- Inside a servo's greased gear chamber, this piece holds two gears' bearings and the fixed post of a third gear.
- Datum: its underside, in the middle of the case; z up. It lies on the body's ledge at z 0, in a pocket 27.8 wide.
- Dowels of 2.5 mm pass through at (−4.4, ±11.4) into a cover whose face is at z 9.9. M2 threads lie below at (9.6, ±11.7).
- At x 3.5: bearing 4 × 9 × 2.5 from z 0 up, 135 N. Above it, a 6 mm post, held tight, foot at z 3.5, about 900 N. Before the post goes in, a press tool must reach the bearing's shaft from above.
- At x 17.3: bearing 5 × 14 × 5, z 1.3 to 6.3, 375 N; a 7.5 mm hub comes up to it from below.
- A wheel of radius 10.9 turns round the post from z 6.6.
- 500 a year.

The stack on the post's axis sets the thickness: 2.5 mm of bearing, 0.3 of relief, a 0.7 web and 2.8 of post make 6.3 mm. That is also the height at which the larger bearing ends.

It is milled from 6061-T6 and tumbled; in grease it needs no coating. The first set-up cuts outline, dowel holes, post hole and upper seat. The lower seat is cut from below, from a zero taken on the dowel holes.

The post's hole is 5.97 mm for a 6 mm pin, so it grips. A 4.5 mm hole runs on through the web for the press tool. Under the larger bearing a 12 mm opening lets the hub reach the inner ring.

Round each dowel a 4.6 mm boss rises to z 9.6 and backs the pin almost up to the cover. Its wall is only 1.04 mm, because the wheel turns 0.7 mm away.

The model, in build123d:

```python
"""Bridge. Origin on its underside, in the middle of the case. Its bosses back the dowels right up to the cover"""

import math
from typing import NamedTuple
from build123d import *

TOP_SEAM = 67
LEAD_IN = 0.3
OUTPUT_X = -16.5
SPIGOT_H = 1.2


class Gear(NamedTuple):
    """Involute spur teeth; shift in modules, backlash in mm off the tooth."""
    module: float
    teeth: int
    shift: float
    backlash: float

    @property
    def pitch_r(self):
        return self.module * self.teeth / 2

    @property
    def tip_r(self):
        return self.pitch_r + self.module * (1 + self.shift)

    @property
    def root_r(self):
        return self.pitch_r - self.module * (1.25 - self.shift)


def stage(module, pinion, wheel, shift, backlash):
    return Gear(module, pinion, shift, backlash), Gear(module, wheel, -shift, backlash)


PINION_2, WHEEL_3 = stage(0.6, 11, 35, 0.4, 0.012)
PINION_3, OUTPUT_GEAR = stage(0.8, 17, 33, 0.5, 0.012)
MIDDLE_X = OUTPUT_X + OUTPUT_GEAR.pitch_r + PINION_3.pitch_r
SECOND_X = MIDDLE_X + WHEEL_3.pitch_r + PINION_2.pitch_r
STUB_L = 2.5
LAND_2_L = 2
B3000, B6900, B605, B694, B684 = (10, 26, 12), (10, 22, 6), (5, 14, 5), (4, 11, 4), (4, 9, 2.5)  # the 684 is the open kind, ISO 618/4
SHOULDER = {B3000: 22.5, B6900: 19, B605: 12, B694: 9.3, B684: 7.5}  # the relief that keeps a seat's floor off the inner ring
RELIEF = 0.3
SEAT_PRESS = 0.01
DECK = TOP_SEAM + SPIGOT_H
WELL_FLOOR = 51.4
END_FLOAT = 0.2
GEAR_ROOM = 0.4  # round the teeth
WHEEL_1_FACE = 3
WHEEL_2_FACE = 2.8
WHEEL_1_Z = WELL_FLOOR + GEAR_ROOM
WHEEL_1_TOP = WHEEL_1_Z + WHEEL_1_FACE
WHEEL_2_Z = WHEEL_1_TOP + GEAR_ROOM
LEDGE = WHEEL_2_Z + WHEEL_2_FACE + GEAR_ROOM
HUB_TOP = WHEEL_2_Z + STUB_L + LAND_2_L
BRIDGE_TOP = HUB_TOP + B605[2]
BRIDGE_FROM, BRIDGE_TO, BRIDGE_W, BRIDGE_NOSE, BRIDGE_NOSE_W, BRIDGE_R = -6.7, 12, 27.4, 26.8, 12, 2.3
BRIDGE_SCREWS, BRIDGE_BOSS_TOP = [(9.6, -11.7), (9.6, 11.7)], DECK - END_FLOAT
BRIDGE_HOLE = 2.2
POST_DEPTH = 2.8
POST_TIGHT = 5.97
POST_VENT = 4.5
DOWELS = [(BRIDGE_FROM + BRIDGE_R, s * (BRIDGE_W / 2 - BRIDGE_R)) for s in (-1, 1)]
DOWEL_D = 2.5
DOWEL_FREE = DOWEL_D + 0.02
ON_BASE = (Align.CENTER, Align.CENTER, Align.MIN)


def bridge_outline():
    half = [(BRIDGE_FROM, BRIDGE_W / 2), (BRIDGE_TO, BRIDGE_W / 2), (BRIDGE_NOSE, BRIDGE_NOSE_W / 2)]
    with BuildSketch() as outline:
        Polygon(*[(x, -y) for x, y in half], *half[::-1], align=None)
        fillet(outline.vertices(), BRIDGE_R)
    return outline.sketch


def seat_d(bearing):
    return bearing[1] - SEAT_PRESS


def half_section(points):
    """A turned outline from (diameter, z) points; a third number rounds that corner."""
    with BuildSketch(Plane.XZ) as section:
        Polygon(*[(d / 2, z) for d, z, *_ in points], align=None)
        for d, z, radius in (p for p in points if len(p) == 3):
            fillet(section.vertices().sort_by_distance((d / 2, z, 0))[0], radius)
    return section.sketch


def pad(outline, z0, z1, mode=Mode.ADD):
    extrude(outline.moved(Pos(0, 0, z0)), amount=z1 - z0, dir=(0, 0, 1), mode=mode)


def bore(places, d, mouth, floor, lead_in=0.0, point=False):
    """Round holes from mouth to floor, with a lead-in, and flat or with a drill's 118 degree point."""
    way = math.copysign(1, floor - mouth)
    rim = [(d + 2 * lead_in, mouth), (d, mouth + way * lead_in)] if lead_in else [(d, mouth)]
    tip = floor + way * point * d / 2 / math.tan(math.radians(59))
    cutter = revolve(half_section([(0, mouth), *rim, (d, floor), (0, tip)]), Axis.Z, mode=Mode.PRIVATE)
    with Locations(*places):
        add(cutter, mode=Mode.SUBTRACT)


def bearing_seat(x, bearing, mouth, floor, lead_in=LEAD_IN):
    bore([(x, 0)], seat_d(bearing), mouth, floor, lead_in)
    bore([(x, 0)], SHOULDER[bearing], floor, floor + math.copysign(RELIEF, floor - mouth))


top, boss_top = BRIDGE_TOP - LEDGE, BRIDGE_BOSS_TOP - LEDGE
with BuildPart() as bridge:
    pad(bridge_outline(), 0, top)
    with Locations(*DOWELS):
        Cylinder(BRIDGE_R, boss_top, align=ON_BASE)
    bearing_seat(SECOND_X, B605, top, top - B605[2])
    bore([(SECOND_X, 0)], SHOULDER[B605], top, 0)
    bearing_seat(MIDDLE_X, B684, 0, B684[2])
    bore([(MIDDLE_X, 0)], POST_TIGHT, top, top - POST_DEPTH, LEAD_IN)
    bore([(MIDDLE_X, 0)], POST_VENT, top, 0)
    bore(DOWELS, DOWEL_FREE, 0, boss_top, LEAD_IN)
    bore(BRIDGE_SCREWS, BRIDGE_HOLE, 0, top)

result = bridge.part
```
